Each of a small quadcopter's four arms is a channel, open below, with a motor speed controller inside. This part closes it. Distances run back from the motor's axis, heights up from the arm's underside.

- Opening 12.4 mm wide; close it from about 14 to 86 mm.
- The arm is 15 mm wide outside. Its side walls are cut away from 32 to 62 mm, 5.3 mm high, and must be filled flush.
- The controller, 60 x 11.4 x 1 mm, has its lower face at 5.9 mm. It must be clamped against two bosses above it, at 20 and 74 mm, which take 1.7 mm thread-forming screws 6 mm long.
- A lamp on the controller shines down at 47 mm.
- The controller carries up to 6.6 A and needs air.
- One piece must fit left and right arms; 200,000 a year.

One pair of screws can do two jobs here. Two hollow columns stand on the cover and reach the controller at 5.9 mm, so the screws that close the arm also clamp the board. The heads sink to 4.8 mm, which leaves 3.9 mm of a 6 mm screw to bite in the arm's boss after passing 1.1 mm of column and the 1 mm board.

The plate is 1.2 mm thick and 12.2 mm wide, a gap of 0.1 mm a side. Two upright tabs fill the cut-outs in the arm's walls and follow its 1° draft, so the sides run flush. Everything is symmetrical about the middle line, so one ABS moulding serves all four arms.

A 9 x 4 mm slot takes the lamp's lens. Six slots of 12 x 1.6 mm, three on each side of the lamp, let air past the controller. The mould parts at the outer face, and pins in the cavity form the sunk screw holes.

The model, in CadQuery:

```python
"""Arm cover. Origin on the arm's underside and middle line, abreast of the motor's axis, which stands 3.5 mm (front arms) or 4.1 mm (rear arms) to one side. Distances back from the axis run toward -x."""

import math
import cadquery as cq

WALL = 1.3
DRAFT = 0.6
SHELL_CLEAR = 2.0
SHELL_HEAD_ROOM = 3.6
ROOT_R = 7.5
ARM_DRAFT = 1
COVER_FROM, COVER_TO, COVER_T = 14.2, 86, 1.2  # measured back from the motor's axis
TAB_FROM, TAB_TO, TAB_H, TAB_R = 32, 62, 5.2, 1.5
COVER_SCREWS = (20, 74)
ESC_Z = 5.9
LAMP_AT, LAMP_SIZE = 47, (9, 4)
COVER_VENTS_X, COVER_VENTS_Y, COVER_VENT = (32, 62), (-3.2, 0, 3.2), (12, 1.6)  # air past the controller
SEAM_GAP = 0.1


def lean(height, angle=DRAFT):
    return height * math.tan(math.radians(angle))


half = ROOT_R - WALL - SEAM_GAP
screws = [(-back, 0) for back in COVER_SCREWS]
vents = [(-back, y) for back in COVER_VENTS_X for y in COVER_VENTS_Y]

plate = (
    cq.Workplane("XY", origin=(-(COVER_FROM + COVER_TO) / 2, 0, 0))
    .placeSketch(cq.Sketch().rect(COVER_TO - COVER_FROM, 2 * half).vertices().fillet(0.5))
    .extrude(COVER_T, taper=ARM_DRAFT)
)

# The arm cover's side tab, seen from the side; x is negative, back from the motor's axis.
tab_shape = (
    cq.Workplane("XZ")
    .polyline([
        (-TAB_TO - lean(TAB_H, 3), 0),
        (-TAB_FROM + lean(TAB_H, 3), 0),
        (-TAB_FROM, TAB_H),
        (-TAB_TO, TAB_H),
    ])
    .close()
    .extrude(ROOT_R + 1, both=True)
    .edges("|Y").edges(">Z")
    .fillet(TAB_R)
)
tabs = (
    cq.Workplane("YZ", origin=(-COVER_TO, 0, 0))
    .polyline([
        (-ROOT_R, 0),
        (ROOT_R, 0),
        (ROOT_R - lean(TAB_H + 1, ARM_DRAFT), TAB_H + 1),
        (half + 0.15, TAB_H + 1),
        (half, COVER_T),
        (-half, COVER_T),
        (-half - 0.15, TAB_H + 1),
        (-ROOT_R + lean(TAB_H + 1, ARM_DRAFT), TAB_H + 1),
    ])
    .close()
    .extrude(COVER_TO - COVER_FROM)
    .intersect(tab_shape)
)

bosses = (
    cq.Workplane("XY", origin=(0, 0, COVER_T / 2))
    .pushPoints(screws)
    .circle((SHELL_HEAD_ROOM + 2) / 2)
    .extrude(ESC_Z - COVER_T / 2, taper=DRAFT)
)
head_room = (
    cq.Workplane("XY")
    .pushPoints(screws)
    .circle(SHELL_HEAD_ROOM / 2)
    .extrude(ESC_Z - 1.1, taper=DRAFT)
)
screw_holes = cq.Workplane("XY").pushPoints(screws).circle(SHELL_CLEAR / 2).extrude(ESC_Z)

lamp = cq.Workplane("XY").center(-LAMP_AT, 0).slot2D(*LAMP_SIZE).extrude(COVER_T)
air = cq.Workplane("XY").pushPoints(vents).slot2D(*COVER_VENT).extrude(COVER_T)

result = (
    plate.union(tabs)
    .union(bosses)
    .cut(head_room)
    .cut(screw_holes)
    .cut(lamp)
    .cut(air)
)
```
